Please design the bracket that carries one end of a table's forearm shelf, alongside the main frame.

The frame's side beam is 30 wide and 60 high, with a flat outer face. It has two M8 bolt positions 148 mm apart at mid-height. The shelf is a 15 mm wooden board whose underside is level with the beam's top. It has two M5 threaded inserts, 92 mm apart, on a line 15 mm outside the beam's face; both pairs share one centre. The board reaches 49 mm beyond that face and 247 mm along it, from 133 mm on one side of that centre to 114 mm on the other, and the part must stay under it.

The frame is welded, so the inserts may sit 2.5 mm nearer or farther than drawn. Someone may lean on the shelf's end with 500 N. No screw may show on top. 40 a year, in a hospital ward.

A short length of the beam's own size does this: 60 × 30 × 1.5 tube in 304 stainless, sawn to 204 mm and bolted flat against the beam. The load acts at most 49 mm from the joint, at the board's edge: about 25 N m over two M8 bolts. They lie 30 mm above the tube's lower edge, so together they take a pull of about 0.8 kN, which is little for M8.

Bolts would crush a 1.5 mm wall. So the outer wall is drilled 12.2 mm and the inner one 9 mm: a sleeve goes in from outside and bears on the inner wall.

The board is screwed from below. In the top wall are two milled slots, 10.5 × 5.5 mm, that run across the tube. An M5 screw can move about 2.7 mm either way in them, which covers the frame's scatter. Below each slot a 12 mm hole lets the screw's head and the key in. The head then bears on the top wall's inside, out of sight. Plastic plugs close the 12 mm holes and the tube's ends against dirt, and cover the sawn edges.

The model, in CadQuery:

```python
"""Shelf beam: the origin is the tube's centre, y runs along the tube and z up; the frame's side beam lies on its -x face."""

import cadquery as cq

WIDE_TUBE = (60, 30)
TUBE_WALL = 1.5
TUBE_R = 3
SHELF_BEAM_L = 204
SHELF_BOLT_PITCH = 148
SHELF_SCREW_PITCH = 92
SHELF_SLOT = 10.5  # across each shelf beam; the slots take up 5 either way in the welded frame's width
SLEEVE = (12, 1.5, WIDE_TUBE[1] - TUBE_WALL)  # keeps a bolt from crushing its tube: diameter, wall, length
SLEEVE_PLAY = 0.2
SLEEVE_HOLE = SLEEVE[0] + SLEEVE_PLAY
ACCESS_D = 12  # a screw goes in here, and bears on the tube's other wall
CLEAR = {3: 3.4, 4: 4.5, 5: 5.5, 6: 6.6, 8: 9}


def tube(wide, high, length, wall=TUBE_WALL):
    bore = (
        cq.Workplane("XY")
        .box(wide - 2 * wall, length, high - 2 * wall)
        .edges("|Y")
        .fillet(TUBE_R - wall)
    )
    return cq.Workplane("XY").box(wide, length, high).edges("|Y").fillet(TUBE_R).cut(bore)


beam = (
    tube(*WIDE_TUBE[::-1], SHELF_BEAM_L)
    .copyWorkplane(cq.Workplane("YZ", origin=(WIDE_TUBE[1] / 2, 0, 0)))
    .rarray(SHELF_BOLT_PITCH, 1, 2, 1)
    .cboreHole(CLEAR[8], SLEEVE_HOLE, 2 * TUBE_WALL)
    .copyWorkplane(cq.Workplane("XY", origin=(0, 0, -WIDE_TUBE[0] / 2)))
    .rarray(1, SHELF_SCREW_PITCH, 1, 2)
    .circle(ACCESS_D / 2)
    .cutBlind(2 * TUBE_WALL)
    .copyWorkplane(cq.Workplane("XY", origin=(0, 0, WIDE_TUBE[0] / 2)))
    .rarray(1, SHELF_SCREW_PITCH, 1, 2)
    .slot2D(SHELF_SLOT, CLEAR[5])
    .cutBlind(-TUBE_WALL)
)

result = beam
```
